A robot's roll axis ends in a split gear, whose loose half is turned by springs against the other half to take the play out of the mesh; design the loose half, 150 a year. Both halves have 148 teeth of module 1 and run with a hardened 17-tooth pinion in grease. The fixed half offers a spigot 111.96 mm in diameter and 6 mm long, half-pockets for four springs of 7 by 17 mm, set tangentially at 0, 90, 180 and 270° on a 128 mm circle and each 1 mm longer than its spring at the end of the lower angle, and four shoulder screws between them at 45° on the same circle, with shoulders 6 mm in diameter and length. The springs push with 17 N m in all, and a 3 mm pin on a 122 mm circle, at 70°, must hold both halves' teeth in line for assembly.

The ring must turn freely by a hair and do nothing else. Its 112 mm bore runs on the spigot with 0.04 mm of play, and at 5.9 mm thick it has 0.1 mm of end play under the 6 mm shoulders. The screw holes are 6.6 mm, so out of mesh the springs can move the teeth only 0.3 × 74 / 64 = 0.35 mm.

Each spring lies half in this ring, in a pocket 3.6 mm deep that leaves a 2.3 mm floor. The pocket is 1 mm longer than the spring at the opposite end to the fixed half's, so the spring pushes the ring one way only. About 3 mm of metal remains towards both bore and tooth roots.

The 3 mm pin hole is timed to the teeth and repeated every quarter turn. As 148 divides by four, the ring fits in any of four positions.

The teeth rub under 17 / 0.074 = 230 N all the time, so I take 16MnCr5: turned, hobbed, case-hardened, and ground in the bore and on both faces, as so thin a ring can warp in hardening by more than its 0.1 mm of end play.

CAD program (build123d, mm):

```python
"""Roll ring. The loose half of the split wheel; its springs turn it against the back of the pinion's teeth, so the mesh has no play."""

import math
from collections import namedtuple
from build123d import *

STOCK = 2.5
LEAD_IN = 0.5
PITCH = {3: 0.5, 4: 0.7, 5: 0.8, 6: 1, 8: 1.25, 10: 1.5, 12: 1.75, 14: 2, 16: 2}
TAP_DRILL = {3: 2.5, 4: 3.3, 5: 4.2, 6: 5, 8: 6.8, 10: 8.5, 12: 10.2, 14: 12, 16: 14}
CLEAR = {3: 3.4, 4: 4.5, 5: 5.5, 6: 6.6, 8: 9, 10: 11, 12: 13.5, 14: 15.5, 16: 18}
Gear = namedtuple("Gear", "module teeth start end")
ROLL_RING = Gear(1, 148, 0, 5.9)
BACKLASH = 0.03
RING_SPRING = (7, 17)
RING_PCD = 128
RETAINER_PCD, SETTING_PIN, SETTING_ANGLE = 122, 3, 70  # a pin through the ring into the wheel holds the split wheel's teeth in line until they mesh
WAYS = {"+X": (1, 0, 0), "-X": (-1, 0, 0), "+Y": (0, 1, 0), "-Y": (0, -1, 0), "+Z": (0, 0, 1), "-Z": (0, 0, -1)}
CUT = Mode.SUBTRACT


def polar(r, angle, centre=(0, 0)):
    return centre[0] + r * math.cos(math.radians(angle)), centre[1] + r * math.sin(math.radians(angle))


def circle_of(count, pcd, start=0, centre=(0, 0)):
    return [polar(pcd / 2, start + k * 360 / count, centre) for k in range(count)]


def oblong(a0, a1, b0, b1, r):
    """A rectangle with round corners, as a ring of circles."""
    return [(a1 - r, b0 + r, r), (a1 - r, b1 - r, r), (a0 + r, b1 - r, r), (a0 + r, b0 + r, r)]


def spot(way, level, p=(0, 0)):
    """The point p of the plane square to way: p is (y, z), (x, z) or (x, y)."""
    return Vector({"X": (level, p[0], p[1]), "Y": (p[0], level, p[1]), "Z": (p[0], p[1], level)}[way[1]])


def seat(way, level, p=(0, 0)):
    """The place of a piece whose z axis points along way."""
    return Plane(spot(way, level, p), x_dir=(0, 1, 0) if way[1] == "X" else (1, 0, 0), z_dir=WAYS[way]).location


def facing(way, edges):
    face = Face(Wire(edges))
    return face if face.normal_at().dot(Vector(WAYS[way])) > 0 else Face(Wire([e.reversed() for e in edges[::-1]]))


def belt(way, level, ring):
    """The face inside a belt laid round a ring of circles (a, b, radius), taken anticlockwise."""
    if len(ring) == 1:
        return Face(Wire.make_circle(ring[0][2], Plane(seat(way, level, ring[0]))))
    pairs = list(zip(ring, [*ring[1:], ring[0]]))
    leave = [math.degrees(math.atan2(q[1] - p[1], q[0] - p[0]) - math.acos((p[2] - q[2]) / math.dist(p[:2], q[:2]))) for p, q in pairs]
    edges = []
    for k, (p, q) in enumerate(pairs):
        wrap = (leave[k] - leave[k - 1]) % 360
        edges.append(Edge.make_three_point_arc(*(spot(way, level, polar(p[2], leave[k] - f * wrap, p)) for f in (1, 0.5, 0))))
        edges.append(Edge.make_line(spot(way, level, polar(p[2], leave[k], p)), spot(way, level, polar(q[2], leave[k], q))))
    return facing(way, edges)


def figure(way, level, points):
    """The face inside a polygon; a third number rounds that corner."""
    edges, ends = [], []
    for k, p in enumerate(points):
        here = spot(way, level, p)
        back, on = ((spot(way, level, q) - here).normalized() for q in (points[k - 1], points[(k + 1) % len(points)]))
        r, half = p[2] if len(p) > 2 else 0, math.radians(back.get_angle(on)) / 2
        ends.append((here + back * (r / math.tan(half)), here + (back + on).normalized() * (r / math.sin(half) - r) if r else None, here + on * (r / math.tan(half))))
    for k, (first, middle, last) in enumerate(ends):
        edges.append(Edge.make_line(ends[k - 1][2], first))
        if middle is not None:
            edges.append(Edge.make_three_point_arc(first, middle, last))
    return facing(way, edges)


def spin(points, mode=Mode.ADD):
    """Revolves a section (radius, z) about the z axis."""
    revolve(figure("-Y", 0, points), Axis.Z, mode=mode)


def stepped(steps, side, taper=0):
    """Half section (radius, z) of steps (diameter, length) from z = 0, outside (1) or inside (-1), with a lead-in on each free edge; taper: a long one at z = 0."""
    points, z = [], 0
    for k, (d, length) in enumerate(steps):
        for at, along, other in ((z, 1, k - 1), (z + length, -1, k + 1)):
            free = d > 0 and (not 0 <= other < len(steps) or side * (d - steps[other][0]) >= 4 * LEAD_IN)
            points += [(d / 2 - side * LEAD_IN, at), (d / 2, at + along * LEAD_IN)][::along] if free else [(d / 2, at)]
        z += length
    return [((steps[0][0] - taper) / 2, 0), (steps[0][0] / 2, taper), *points[2:]] if taper else points


def turned(outer, inner=None, taper=0):
    """A turned blank from its outer and inner steps."""
    spin(stepped(outer, 1, taper) + stepped(inner or [(0, length_of(outer))], -1)[::-1])


def length_of(steps):
    return sum(length for _, length in steps)


def toothed(gear):
    """Cuts involute teeth of 20 degrees into the blank; a tooth stands on +x."""
    pitch_r, pressure = gear.module * gear.teeth / 2, math.radians(20)
    base, root, tip = pitch_r * math.cos(pressure), pitch_r - 1.25 * gear.module, pitch_r + 1.1 * gear.module
    involute = lambda a: math.tan(a) - a
    half = lambda r: math.degrees((math.pi * gear.module / 2 - BACKLASH) / (2 * pitch_r) + involute(pressure) - involute(math.acos(min(base / r, 1))))
    edges, step, low = [], 360 / gear.teeth, max(base, root)
    for k in range(gear.teeth):
        flank = lambda r, side, tooth=k: polar(r, tooth * step + side * half(r))
        edges += [Edge.make_line(flank(root, -1), flank(low, -1))] if low > root else []
        edges += [Edge.make_three_point_arc(*(flank(r, -1) for r in (low, pitch_r, tip))), Edge.make_line(flank(tip, -1), flank(tip, 1))]
        edges += [Edge.make_three_point_arc(*(flank(r, 1) for r in (tip, pitch_r, low)))]
        edges += [Edge.make_line(flank(low, 1), flank(root, 1))] if low > root else []
        edges += [Edge.make_line(flank(root, 1), flank(root, -1, k + 1))]
    gaps = Face(Wire.make_circle(tip + 2), [Wire(edges)])
    extrude(Pos(0, 0, gear.start) * gaps, gear.end - gear.start, dir=(0, 0, 1), mode=CUT)


def tip_d(gear):
    return gear.module * (gear.teeth + 2)


Cut = namedtuple("Cut", "kind way level at d depth")


def faced(way, level, ring, stock=2 * STOCK, island=0):
    """A flat inside a ring of circles, with stock above it; island: a spigot that is left standing on the axis."""
    return Cut("face", way, level + stock * sum(WAYS[way]), list(ring), island, stock)


def drilled(way, level, at, d, depth):
    return Cut("drill", way, level, at, d, depth)


def reamed(way, level, at, d, depth):
    return Cut("ream", way, level, at, d, depth)


def pilot_hole(cut):
    """Diameter and depth of what the drill makes."""
    return {"tap": lambda: (TAP_DRILL[cut.d], cut.depth + 2 * PITCH[cut.d]), "ream": lambda: (round(cut.d - 0.2, 1), cut.depth + 1), "drill": lambda: (cut.d, cut.depth)}[cut.kind]()


def machined(cuts):
    """Takes the listed faces, seats and holes out of the piece."""
    for cut in cuts:
        r = cut.d / 2
        if cut.kind == "face":
            area = belt(cut.way, cut.level, cut.at)
            area = Face(area.outer_wire(), [belt(cut.way, cut.level, [(0, 0, r)]).outer_wire()]) if r else area
            extrude(area, cut.depth, dir=-Vector(WAYS[cut.way]), mode=CUT)
            continue
        section = [(r + LEAD_IN, 0), (r, -LEAD_IN), (r, -cut.depth)] if cut.kind in ("seat", "ream") else [(r, 0), (r, -cut.depth)]
        bottom = -cut.depth
        if cut.kind in ("drill", "tap", "ream"):
            d, depth = pilot_hole(cut)
            section += [(d / 2, -cut.depth), (d / 2, -depth)] if cut.kind != "drill" else []
            bottom = -depth - d / 2 * math.tan(math.radians(20))
        hole = Solid.revolve(figure("-Y", 0, [(0, 0), *section, (0, bottom)]), 360, Axis.Z)
        add([seat(cut.way, cut.level, p) * hole for p in cut.at], mode=CUT)


ROLL_RING_BLANK = ([(tip_d(ROLL_RING), ROLL_RING.end)], [(112, ROLL_RING.end)])


def spring_pockets(way, level):
    """Half of each spring's pocket. It is 1 mm too long at one end, the wheel's and the ring's at opposite ends."""
    d, long = RING_SPRING
    pocket = oblong(RING_PCD / 2 - 5.2, RING_PCD / 2 + 5.2, -long / 2 - (way == "-Z"), long / 2 + (way == "+Z"), 1.7)
    return [faced(way, level - (d / 2 + 0.1) * sum(WAYS[way]), [(*polar(y, turn + 90, polar(x, turn)), r) for x, y, r in pocket], d / 2 + 0.1) for turn in range(0, 360, 90)]


RING_SCREWS = circle_of(4, RING_PCD, 45)
SETTING_HOLES = circle_of(4, RETAINER_PCD, SETTING_ANGLE)  # the teeth of wheel and ring are timed to these; the ring has four, so it fits at each quarter turn
ROLL_RING_CUTS = [*spring_pockets("+Z", ROLL_RING.end), drilled("+Z", ROLL_RING.end, RING_SCREWS, CLEAR[6], 7), reamed("+Z", ROLL_RING.end, SETTING_HOLES, SETTING_PIN, 7)]

with BuildPart() as part:
    turned(*ROLL_RING_BLANK)
    machined(ROLL_RING_CUTS)
    toothed(ROLL_RING)

result = part.part
```
